- Covers the top and both ends of a floor-standing charger case. Ten a year.
- Datum: the case's front left lower corner; x along the front, y back, z up.
- The tray below has its own front and rear walls, outer faces at y 0 and 333, top edges at z 128.3; each wall has 26 slots of 8 × 28 mm. Its end flanges have outer faces at x 1.2 and 433.8, with M3 threads at y 70 and 263, z 12.
- Overall room: 440 × 340 × 135 mm.
- Inside is a mains charger that delivers 273 W and is cooled by its own fan.
- No finger may reach live parts; the standard test finger is 12 mm across.
- It can be touched from outside, so it needs its own earth point if it conducts: M4, near the front of the left end.
- Mass matters little; the case stays on the floor.

Since the case is not carried, plain DC01 sheet does the job: 1.2 mm, stiff and easy to bend. The tray already has front and rear walls, so the cover is a simple U, laser-cut with two bends. It is 435 mm wide, 333 deep and 130 high, and clears the tray's walls by 0.5 mm at the top.

The top is plain, because mains terminals lie beneath it: slots 8 mm wide would keep out a finger there, but not a dropped screw or key. Each end has twelve slots of 10 × 28 mm, so air can cross the case even if something lies on top. All are narrower than the 12 mm test finger.

At 88% efficiency the charger loses about 37 W; the case's 0.34 m² of top and sides sheds that at some 22 K above the room (5 W/m²K), and the slots in the ends and the tray's walls, 181 cm² together, bring it lower.

Two M3 screws at each end hold it to the tray. Paint makes those screws a poor earth, so a 4 mm hole in the left end takes a pressed stud for an earth lead. The edges are broken by 0.3 mm for the hands that lift it off.

The part in FreeCAD (millimetres):

```python
"""Supply cover. z runs up from the floor: the case's lower corner, the datum, lies at z = 20."""

import FreeCAD as App
import Part
from FreeCAD import Vector

CLEAR = {3: 3.4, 4: 4.5, 5: 5.5, 6: 6.6, 8: 9}
EDGE_BREAK = 0.3  # cut edges that a hand meets are brushed off by this much
VENT_R = 2
CASE_W, CASE_D, CASE_Z, CASE_T = 435, 333, (20, 150), 1.2
CASE_SCREWS = [(70, 32), (CASE_D - 70, 32)]
COVER_STUD = (28, 128)


def holes(d, spots, a, b):
    """Round holes at (y, z), from a to b along x."""
    return [Part.makeCylinder(d / 2, b - a, Vector(a, y, z), Vector(1, 0, 0)) for y, z in spots]


def openings(spots, w, length, r, a, b):
    """Upright slots or windows at (y, z), from a to b along x."""
    punches = []
    for y, z in spots:
        punch = Part.makeBox(b - a, w, length, Vector(a, y - w / 2, z - length / 2))
        corners = [e for e in punch.Edges if abs(e.CenterOfMass.x - (a + b) / 2) < 1e-3
                   and abs(e.Length - (b - a)) < 1e-3]
        punches.append(punch.makeFillet(r, corners))
    return punches


def rounded_block(x0, x1, z0, z1, r):
    """A block over the full depth of the case, with its two upper long edges rounded."""
    block = Part.makeBox(x1 - x0, CASE_D, z1 - z0, Vector(x0, 0, z0))
    bends = [e for e in block.Edges
             if abs(e.CenterOfMass.z - z1) < 1e-3 and abs(e.CenterOfMass.y - CASE_D / 2) < 1e-3]
    return block.makeFillet(r, bends)


CASE_BEND = 2 * CASE_T
edge = EDGE_BREAK

(low, top), t = CASE_Z, CASE_T

# the top is plain, so that nothing falls onto the mains terminals
cover = rounded_block(0, CASE_W, low, top, CASE_BEND)
cover = cover.cut(rounded_block(t, CASE_W - t, low, top - t, CASE_BEND - t))

# each punch goes through both sides
vents = [(CASE_D / 2 + 43 * (k - 2.5), z) for k in range(6) for z in (66, 106)]
cover = cover.cut(openings(vents, 10, 28, VENT_R, 0, CASE_W))

# break all rims: every edge but the short ones through the sheet and the lines where the bends start
rims = [e for e in cover.Edges
        if abs(e.Length - t) > 1e-3
        and (abs(e.Length - CASE_D) > 1e-3 or abs(e.CenterOfMass.z - low) < 1e-3)]
cover = cover.makeChamfer(edge, rims)

cover = cover.cut(holes(4, [COVER_STUD], 0, t) + holes(CLEAR[3], CASE_SCREWS, 0, CASE_W))

result = cover
Part.show(result)
```
